A cover is needed for the length slide on the thigh of a walking exoskeleton, just above the knee. Distances are up from the knee axis, and heights outward from the thigh bar's flat outer face.

- Bar: 66 mm wide at 190 up, 78 mm at 100 up. M3 screws come through it from the back at 170 up, 28 either side of the middle, and at 112 up, 31.5 either side.
- A guide 32 mm wide and 24 mm high slides on the bar; its lower end stands 100 to 250 up.
- Knee drum: radius 76. At full bend the shank's housing also reaches 76 up at 46 to the rear.
- The hip housing comes down to 191 up at the shortest setting, and moves up with the guide.
- A 6 mm lead runs 21 mm in front of the middle, 12 high, and must be held.
- The setting should be visible from outside.
- The same piece fits left and right legs: 80 a year.

It must clear a slide, a lead and a turning knee within 110 mm of length, and carries no load. A printed nylon shell with 2.5 mm walls does this without a tool.

The shell starts at 188 mm, 3 mm short of the hip housing. Its lower edge follows the knee drum at 78 mm radius, 2 mm clear, and falls back at the sides where the shank's housing sweeps. It stands 31 mm high at the top and 40 mm toward the knee, over the 24 mm guide. The upper end wall is notched for guide and lead.

Four solid blocks at the edges hold heat-set M3 inserts, so the screws stay hidden behind the bar. Forked ribs with a 5.7 mm gap squeeze the 6 mm lead as the cover goes on. There is one on each side of the middle, because the front changes sides between left and right. The setting shows in the gap between the hip housing and the shell, which grows from 3 to 153 mm. The slot shows the guide's end only while that stands 132 to 158 up, and the round window lies 1 mm below its lowest place.

CAD program (FreeCAD, mm):

```python
"""Thigh cover.

X runs down the thigh from the knee axis, so places above the knee are negative. Z runs outward from the bar's inner face; its outer face is at 10.
"""

import math
import FreeCAD as App
import Part
from FreeCAD import Vector

KNEE_IN = 16
WALL = 2.5
LINK_T = 10
PLATE_Z = 18
DRUM_R = 76
DRUM_TOP = 96
GRIP_GAP = 5.7
THIGH_COVER = [(-188, 33, 41), (-140, 36, 45), (-100, 39, 49), (-60, 40, 51)]
THIGH_COVER_SCREWS = [(-170, 28), (-170, -28), (-112, 31.5), (-112, -31.5)]


def holes(points, d, depth):
    """Holes upward from these points."""
    return [Part.makeCylinder(d / 2, depth, p) for p in points]


def insert_seats(points, d, length):
    """Holes for heat-set inserts, with room for the screw's tip."""
    return holes(points, d + 1, length) + holes(points, d + 0.4, length + 4)


def slab(x, y, z):
    return Part.makeBox(abs(x[1] - x[0]), abs(y[1] - y[0]), abs(z[1] - z[0]), Vector(min(x), min(y), min(z)))


def prism(points, along):
    return Part.Face(Part.makePolygon(points + points[:1])).extrude(along)


def both_sides(half):
    """Corners of an outline that is symmetric about its first axis."""
    return half + [(x, -y) for x, y in reversed(half)]


def spline(points, start, end):
    """A cubic spline through points at parameters 0, 1, 2..., with these end derivatives."""
    last = len(points) - 1
    poles = [points[0], points[0] + start * (1 / 3), *points[1:-1], points[-1] - end * (1 / 3), points[-1]]
    # The system is diagonally dominant, so repeated substitution settles quickly
    for _ in range(40):
        for k in range(1, last):
            a = 1 / 4 if k == 1 else 1 / 6
            c = 1 / 4 if k == last - 1 else 1 / 6
            poles[k + 1] = (points[k] - poles[k] * a - poles[k + 2] * c) * (1 / (1 - a - c))
    curve = Part.BSplineCurve()
    curve.buildFromPolesMultsKnots(poles, [4] + [1] * (last - 1) + [4], [float(k) for k in range(last + 1)], False, 3)
    return curve.toShape()


def cross_section(x, y0, y1, z0, z1, above, below, mid):
    """A full oval across X, widest at height mid."""
    y, half, edges = (y0 + y1) / 2, (y1 - y0) / 2, []
    for high, power in ((z1 - mid, above), (z0 - mid, below)):
        turns = [k * math.pi / 400 for k in range(401)]
        rise = [abs(math.sin(t)) ** (2 / power) if 0 < k < 400 else 0 for k, t in enumerate(turns)]
        fine = [Vector(x, y + half * math.copysign(abs(math.cos(t)) ** (2 / power), math.cos(t)), mid + high * r) for t, r in zip(turns, rise)]
        run = [0]
        for a, b in zip(fine, fine[1:]):
            run.append(run[-1] + (b - a).Length)
        points = [fine[0]]
        for k in range(1, 12):
            s = run[-1] * k / 12
            i = max(j for j, r in enumerate(run) if r <= s)
            points.append(fine[i] + (fine[i + 1] - fine[i]) * ((s - run[i]) / (run[i + 1] - run[i])))
        points.append(fine[-1])
        way = Vector(0, 0, math.copysign(run[-1] / 12, high))
        edges.append(spline(points, way, way * -1))
    return Part.Wire(edges)


def even(rows, count=22):
    """Rows at even steps, on curves that pass through the given ones and never overshoot them."""
    steps = [math.hypot(b[0] - a[0], max(abs(v - u) for u, v in zip(a[1:5], b[1:5]))) for a, b in zip(rows, rows[1:])]
    rates = [[(v - u) / h for u, v in zip(a, b)] for a, b, h in zip(rows, rows[1:], steps)]
    slopes = [rates[0], *([2 * p * q / (p + q) if p * q > 0 else 0 for p, q in zip(a, b)] for a, b in zip(rates, rates[1:])), rates[-1]]
    out = []
    for i in range(count):
        s, k = i * sum(steps) / (count - 1), 0
        while k < len(steps) - 1 and s > steps[k]:
            s, k = s - steps[k], k + 1
        t, h = s / steps[k], steps[k]
        out.append([(1 + 2 * t) * (1 - t) ** 2 * a + t * (1 - t) ** 2 * h * p + t * t * (3 - 2 * t) * b + t * t * (t - 1) * h * q
                    for a, b, p, q in zip(rows[k], rows[k + 1], slopes[k], slopes[k + 1])])
    return out


def sculpted(rows, wall=0, lead=-1):
    """A smooth solid along X through rows (x, y0, y1, z0, z1, above, below, mid), less wall all round."""
    rows = [(r[0], r[1] + wall, r[2] - wall, r[3] + wall, r[4] - wall, *r[5:]) for r in rows]
    rows[0] = (rows[0][0] + lead * bool(wall), *rows[0][1:])
    return Part.makeLoft([cross_section(*r) for r in even(rows)], True, False, False, 8)


def cord_grip(x, y, z, half):
    """A forked rib that squeezes the bus lead as its cover goes on."""
    a, mouth = GRIP_GAP / 2, z - 4
    fork = [(y - half, mouth), (y - a - 0.8, mouth), (y - a, mouth + 1.5), (y - a, z + 3.5), (y + a, z + 3.5), (y + a, mouth + 1.5), (y + a + 0.8, mouth), (y + half, mouth)]
    corners = [*fork, (y + half, DRUM_TOP), (y - half, DRUM_TOP)]
    return prism([Vector(x - 1.5, v, w) for v, w in corners], Vector(3, 0, 0))


def knee_room(more):
    """Room for the knee drum and the shank's housing to turn."""
    drum = Part.makeCylinder(DRUM_R + 2 + more, 120, Vector(0, 0, -60))
    corners = both_sides([(-76 - more, 8), (-94 - more, 46), (0, 46)])
    housing = prism([Vector(x, y, -60) for x, y in corners], Vector(0, 0, 120))
    return drum.fuse(housing).removeSplitter()


def slot(x, y, z, length, width, height):
    """A round-ended slot along X, centred on x and y."""
    r, c = width / 2, (length - width) / 2
    a, b = Vector(x - c, y - r, z), Vector(x + c, y - r, z)
    d, e = Vector(x + c, y + r, z), Vector(x - c, y + r, z)
    wire = Part.Wire([
        Part.LineSegment(a, b).toShape(),
        Part.Arc(b, Vector(x + c + r, y, z), d).toShape(),
        Part.LineSegment(d, e).toShape(),
        Part.Arc(e, Vector(x - c - r, y, z), a).toShape(),
    ])
    return Part.Face(wire).extrude(Vector(0, 0, height))


def make_thigh_cover():
    rows = [(x, -half, half, -10, top, 5, 5, LINK_T - 2) for x, half, top in THIGH_COVER]

    room = sculpted(rows, WALL, lead=WALL).cut(knee_room(WALL))
    for x, y in THIGH_COVER_SCREWS:
        room = room.cut(slab((x - 5, x + 5), (y - math.copysign(4, y), y * 1.5), (0, LINK_T + 11)))

    core = sculpted(rows, WALL / 2)
    grips = [cord_grip(-125, y, 22, 4.5).common(core) for y in (21, -21)]
    part = sculpted(rows).cut(room)
    for grip in grips:
        part = part.fuse(grip)
    part = part.removeSplitter()
    part = part.cut(slab((-250, 50), (-100, 100), (-50, LINK_T)))
    part = part.cut(knee_room(0))
    part = part.cut(slab((-200, -180), (-25, 25), (0, PLATE_Z + KNEE_IN + 0.5)))  # guide and cable
    for seat in insert_seats([Vector(x, y, LINK_T) for x, y in THIGH_COVER_SCREWS], 3, 4):
        part = part.cut(seat)
    # windows onto the slide
    part = part.cut(slot(-145, 0, 36, 26, 8, 20))
    part = part.cut(Part.makeCylinder(5, 20, Vector(-94, 0, 36)))
    return part.removeSplitter()


result = make_thigh_cover()
Part.show(result)
```
